This is the moving half of a toilet lid's hinge. Sizes are from the hinge axis, in mm.

It turns on an 8 mm steel pin that sticks out 20 from the fixed post, with 0.3 wanted between the two. The lid's straight back is 12 ahead. Its underside is 26 up, with a recess 37 wide whose floor is 27.3 up. Two countersunk screws, 4.2 × 16 with 8.1 heads, go up into it 20 and 50 ahead.

The seat lies below when shut: its top is 22 up and its back also 12 ahead, with the edge between them rounded to 9. The bowl's deck is 8 below the axis. The lid swings through 95°.

A person of 110 kg sitting on the lid puts 190 N on each leaf. Expect wet cleaning. Two per toilet, 80,000 a year.

Only 5.3 mm is free between the seat's top and the recess, so the strap is 5 thick there and clears the seat by 0.3. It is 36 wide, and its countersinks keep the screw heads out of the gap.

From the strap's rear end a neck leans back over the seat's edge to a knuckle of 7.5 radius, which just clears the deck as it turns. The knuckle is 22 wide and bored 8.3 for a free fit. A core through the neck's lower part keeps the walls there even.

I mould it in glass-filled nylon, split in its middle plane, with a slide for the screw holes.

The neck is the weak spot. It stands 9 ahead of the pin at the top, so it bends with 190 × 9 = 1,700 N mm. With a strap 5 thick throughout and a sharp corner under it, that would be about 16 MPa before the corners raise it, and I estimate that the lasting stress would be reached at some seven tenths of the stated load. That would miss the target. The strap would be hardly stronger: at the lid's back, 12 ahead of the pin, it bends with 190 × 12 = 2,280 N mm, about 15 MPa. So the strap is 6.5 thick over its full width, from its rear end nearly to the screw heads, and the corner between its underside and the neck has a radius of 4. The seat's rounded edge leaves room for both, with 1 to spare. The thicker part ends in a slope, as a step would put another sharp corner in the side that the load stretches. The strap bends at about 9 MPa at the lid's back, and the neck, 7.1 thick at its weakest, also at about 9. By the same estimate the lasting stress is reached at 0.7 × 16 / 9.3 = 1.2 times the stated load, and the corner raises it less. The core stops 4 below the strap, to leave the neck solid here: run up to the strap, it would leave walls of 2 and 3 that bend by themselves. The price is a longer cooling time. If more is wanted, the neck can also grow backward, where it is free and still clears the deck when the lid is open.

The part in FreeCAD (millimetres):

```python
"""Lid leaf."""

from math import acos, atan2, cos, degrees, hypot, pi, radians, sin, tan

import FreeCAD as App
import Part
from FreeCAD import Vector

PLAY = 0.3
DRAFT, FINE = 1, 0.6  # degrees: walls; ribs and bores
CUTTER_HEAD = 8.1
CUTTER_CLEAR = 4.5
SEAL_Z = 198
SEAL_H = 7
SEAL_SQUEEZE = 1
BOWL_Z = SEAL_Z + SEAL_H - SEAL_SQUEEZE
RIM_TOP = 227
BACK = 188
SEAT_T = 22
BUMPER_H = 8
LID_GAP = 4
RIM_Z = BOWL_Z + RIM_TOP
SEAT_Z = RIM_Z + BUMPER_H
LID_Z = SEAT_Z + SEAT_T + LID_GAP
HINGE_Y = 200
HINGE_Z = SEAT_Z
HINGE_PIN = 8
KNUCKLE_R = 7.5
LEAF_W = 22
STRAP_W = 36
STRAP_T = 5
STRAP_DEEP = 6.5  # behind the screw heads, over the seat's rounded edge
CORNER_R = 4  # between strap and neck
LID_SINK = STRAP_T + PLAY - LID_GAP
LEAF_SCREWS = (150, 180)

X = Vector(1, 0, 0)


def both(half):
    """A half that starts at x = 0, with its mirror image."""
    return half.fuse(half.mirror(Vector(0, 0, 0), X))


def prism(outline, depth, taper):
    """A polygon of (y, z), counterclockwise seen from +x, drafted both ways."""
    base = [Vector(0, y, z) for y, z in outline]
    following = base[1:] + base[:1]
    tip = []
    for i, point in enumerate(base):
        n1 = X.cross((point - base[i - 1]).normalize())
        n2 = X.cross((following[i] - point).normalize())
        inset = depth * tan(radians(taper)) / (1 + n1.dot(n2))
        tip.append(point + X * depth + (n1 + n2) * inset)
    loops = [base, tip]
    for i in range(len(base)):
        loops.append([base[i - 1], base[i], tip[i], tip[i - 1]])
    faces = [Part.Face(Part.makePolygon(loop + loop[:1])) for loop in loops]
    return both(Part.Solid(Part.Shell(faces)))


def waist(y, z, r, depth, taper):
    """A round core that widens both ways."""
    wide = r + depth * tan(radians(taper))
    return both(Part.makeCone(r, wide, depth, Vector(0, y, z), X))


def link(a, ra, b, rb, depth, taper):
    """Two circles and the tangents between them, drafted both ways."""
    dy, dz = b[0] - a[0], b[1] - a[1]
    heading, lean = atan2(dz, dy), acos((ra - rb) / hypot(dy, dz))

    def on(x, centre, r, angle):
        r -= x * tan(radians(taper))
        return Vector(x, centre[0] + r * cos(angle), centre[1] + r * sin(angle))

    faces = []
    for x in (0, depth):  # the ends
        a1, a2 = on(x, a, ra, heading + lean), on(x, a, ra, heading - lean)
        b1, b2 = on(x, b, rb, heading - lean), on(x, b, rb, heading + lean)
        edges = [
            Part.Arc(a1, on(x, a, ra, heading + pi), a2).toShape(),
            Part.makeLine(a2, b1),
            Part.Arc(b1, on(x, b, rb, heading), b2).toShape(),
            Part.makeLine(b2, a1),
        ]
        faces.append(Part.Face(Part.Wire(edges)))
    for angle in (heading + lean, heading - lean):  # the tangent walls
        corners = [
            on(0, a, ra, angle),
            on(0, b, rb, angle),
            on(depth, b, rb, angle),
            on(depth, a, ra, angle),
        ]
        faces.append(Part.Face(Part.makePolygon(corners + corners[:1])))
    for centre, r, start, sweep in (  # the round walls
        (a, ra, heading + lean, 2 * pi - 2 * lean),
        (b, rb, heading - lean, 2 * lean),
    ):
        side = Part.makeLine(on(0, centre, r, start), on(depth, centre, r, start))
        faces.append(side.revolve(Vector(0, centre[0], centre[1]), X, degrees(sweep)))
    return both(Part.Solid(Part.Shell(faces)))


def leaf(top, neck):
    """A screwed strap whose upper face lies at that height above the pin, on its knuckle."""
    front, rear = LEAF_SCREWS[0] - 8 - HINGE_Y, BACK + 3 - HINGE_Y
    under, low = top - STRAP_T, top - STRAP_DEEP
    strap = prism(
        [(front, under), (rear, under), (rear, top), (front, top)],
        STRAP_W / 2,
        FINE,
    )
    head = LEAF_SCREWS[1] + CUTTER_HEAD / 2 - HINGE_Y
    heel = prism(  # the strap's thicker part, which slopes up toward the screw heads
        [(head + 1.25, low), (rear, low), (rear, low + 3), (head - 0.75, low + 3)],
        STRAP_W / 2,
        FINE,
    )
    bore = waist(0, 0, (HINGE_PIN + PLAY) / 2, LEAF_W / 2, FINE)
    piece = strap.fuse(heel).fuse(neck).cut(bore)
    sink = CUTTER_HEAD / 2 + 0.1  # the 90 degree cutter starts just below the strap
    for y in LEAF_SCREWS:
        piece = piece.cut(Part.makeCone(sink, 0, sink, Vector(0, y - HINGE_Y, under - 0.1)))
        piece = piece.cut(
            Part.makeCylinder(CUTTER_CLEAR / 2, STRAP_T + 1, Vector(0, y - HINGE_Y, under))
        )
    return piece


def make_lid_leaf():
    top = LID_Z + LID_SINK - HINGE_Z
    y, z = BACK + 3 - HINGE_Y, top - STRAP_T  # the knee
    piece = leaf(top, link((y, z + 1.5), 2.7, (0, 0), KNUCKLE_R, LEAF_W / 2, DRAFT))
    cy, cz = y - 5.55, z - 5.45  # from here the radius just runs into strap and neck
    corner = Part.makeBox(LEAF_W, 5, 5, Vector(-LEAF_W / 2, cy, cz + 0.7))
    hollow = waist(cy, cz, CORNER_R, LEAF_W, DRAFT)
    piece = piece.fuse(corner.cut(hollow))
    # The core stops short of the neck's weakest section
    pocket = link((y * 0.4, z * 0.4), 2.1, (y * 0.7, z * 0.7), 0.8, LEAF_W / 2, -FINE)
    return piece.cut(pocket).removeSplitter()


result = make_lid_leaf()
Part.show(result)
```
